12,000 axles a year are needed for small rollers on hand levers that lock cable plugs. The roller has a 4.2 mm bore through a web 2.4 mm thick, then a recess 6.2 mm across and 0.9 deep on the side away from the lever; it must turn freely after assembly. The lever is stainless sheet, 1.52 mm thick, with a 3.1 mm hole. The roller carries 43 N at its middle, 1.75 mm from the sheet. The plug's body passes close by, so nothing may stand more than 3.6 mm from the sheet on the roller's side. It is hosed down and never taken apart.

Nothing has to come apart, and there is no room for a nut or clip, so the axle is a rivet. It is cold-headed from 304 stainless, which is ductile enough to set and doesn't rust beside the sheet.

The bearing length is 4 mm across and 2.6 long, 0.2 more than the roller's web. Its shoulder lands on the sheet, so riveting clamps the pin and not the roller. The head, 5.8 mm across and 0.9 high, drops into the recess and ends 3.5 mm from the sheet.

A 3 mm tail passes through the hole and is set to a head of 4.2 mm, 0.6 high, on the far side. The tail is the weakest section: 43 N × 1.75 mm / 2.65 mm³ = 28 MPa, far below yield.

The model, in CadQuery:

```python
"""Roller pin. As riveted over the lever's sheet."""

import cadquery as cq

LEVER_T = 1.52
ROLLER_W = 3.3
ROLLER_PIN_D = 4
ROLLER_TAIL_D = 3


def turned(profile):
    """A solid of revolution about z through (radius, z)."""
    return cq.Workplane("XZ").polyline(profile).close().revolve(360, (0, 0), (0, 1))


def roller_pin_head():
    """From the shoulder, at z = 0, up to the head that lies sunk in the roller."""
    neck = ROLLER_W - 0.7
    return [(ROLLER_PIN_D / 2, 0), (ROLLER_PIN_D / 2, neck), (2.9, neck), (2.9, neck + 0.9), (0, neck + 0.9)]


r = ROLLER_TAIL_D / 2

result = turned([(0, -LEVER_T - 0.2), (0.8, -LEVER_T - 0.6), (1.7, -LEVER_T - 0.6), (2.1, -LEVER_T), (r, -LEVER_T), (r, 0), *roller_pin_head()])
```
